Please design the rear half of the round wall that encloses the cable loop at a robot's base. Heights are from the floor, angles from the robot's left-right axis, and the rear half covers 0 to 180°.

On this half the base has three upright rails with an outside radius of about 339 mm. Each has an M6 thread at height 135, at 4.5°, 90° and 175.5°. The base's lugs end at 119.5, and a turning disc has its underside at 475. The front half closes the circle.

A sleeved cable bundle, 37 mm thick, comes in on a slant at 110° and about 167 high, and mustn't touch an edge. Inside, the bend of the loop rolls along the wall each time the robot turns, so the wall has to be smooth and stay round. Oil mist and splashes, no sealing needed. 1,200 a year.

The cables roll on this wall, so it is a running surface as well as a cover. It is held only at height 135 and stands free for 333 mm above that, so I make it 6 mm thick. In aluminium it weighs about 6 kg; the same sheet in steel would be about 17 kg.

It is laser-cut flat, rolled to an inside radius of 339.2 mm to lie on the rails, and powder-coated. It runs from 120 to 468 high, which leaves 7 mm under the turning disc. Each end stops 0.2° short, so the two halves meet with a gap of about 2.4 mm and never fight each other on the screws. The cables would chafe on square inside edges there as the loop rolls across the joint, so I round those of both ends to a radius of 2 mm before the sheet is coated. The front half's ends need the same radius, and I ask its designer for it.

Three 7 mm holes take the M6 screws. The cable opening is 88 mm across, centred at 110° and 170 high, and leaves about 20 mm round the slanting bundle. It is cut in the flat with the rest.

The part in FreeCAD (millimetres):

```python
"""Drum rear."""

import math
import FreeCAD as App
import Part
from FreeCAD import Vector

DECK = 120
DRUM = (339.2, 6, DECK, 468)  # radius, thickness, bottom, top; the bend of the cable loop rolls along its inside
DRUM_GAP = 0.2  # degrees at each end of a half
DRUM_EDGE = 2  # radius on the inside edges of the ends, which the cables roll across
DRUM_SCREWS = ((4.5, 90, 175.5), 135)  # angles along a half, height
BOX_LIFT = 81  # the cables come from a connector box behind this wall, whose own zero lies so far above the floor
BOX_ENTRY = (-130, 87)  # where they leave that box: x, and height above its zero

ORIGIN = Vector(0, 0, 0)
UP = Vector(0, 0, 1)


def upright_ellipse(r, angle, z, half_width, half_height):
    """An ellipse square to the radius at that angle."""
    centre = Vector(r, 0, z)
    side, top = Vector(0, half_width, 0), Vector(0, 0, half_height)
    if half_width >= half_height:
        ellipse = Part.Ellipse(centre + side, centre + top, centre)
    else:
        ellipse = Part.Ellipse(centre + top, centre - side, centre)
    return Part.Wire([ellipse.toShape()]).rotated(ORIGIN, UP, angle)


def rolled_hole(radius, thickness, angle, z, d):
    """A large hole is cut in the flat, so its flanks point at the axis once the sheet is rolled."""
    slope = math.tan(d / 2 / (radius + thickness / 2))
    return Part.makeLoft([upright_ellipse(r, angle, z, r * slope, d / 2) for r in (radius - d / 8, radius + thickness + 1)], True, False)


def round_hole(radius, thickness, angle, z, d):
    """A small hole is drilled straight through the rolled sheet."""
    drill = Part.makeCylinder(d / 2, d / 4 + thickness, Vector(radius - d / 8, 0, z), Vector(1, 0, 0))
    return drill.rotated(ORIGIN, UP, angle)


def rolled(radius, thickness, bottom, top, start, end, holes, edge):
    """Sheet rolled about z; holes are (angle, height, diameter), and edge is the radius on the inside of its two ends."""
    profile = Part.makePolygon([
        Vector(radius, 0, bottom),
        Vector(radius + thickness, 0, bottom),
        Vector(radius + thickness, 0, top),
        Vector(radius, 0, top),
        Vector(radius, 0, bottom),
    ]).rotated(ORIGIN, UP, start)
    shell = Part.Face(profile).revolve(ORIGIN, UP, end - start)
    inside = [e for e in shell.Edges
              if e.BoundBox.ZLength > 1 and math.hypot(e.CenterOfMass.x, e.CenterOfMass.y) < radius + thickness / 2]
    shell = shell.makeFillet(edge, inside)
    return shell.cut([(rolled_hole if d > radius / 10 else round_hole)(radius, thickness, a, z, d) for a, z, d in holes])


DRUM_HOLES = [(a, DRUM_SCREWS[1], 7) for a in DRUM_SCREWS[0]]
DRUM_ENTRY = (math.degrees(math.acos((BOX_ENTRY[0] + 14) / DRUM[0])), BOX_ENTRY[1] + BOX_LIFT + 2, 88)

result = rolled(*DRUM, DRUM_GAP, 180 - DRUM_GAP, DRUM_HOLES + [DRUM_ENTRY], DRUM_EDGE)
Part.show(result)
```
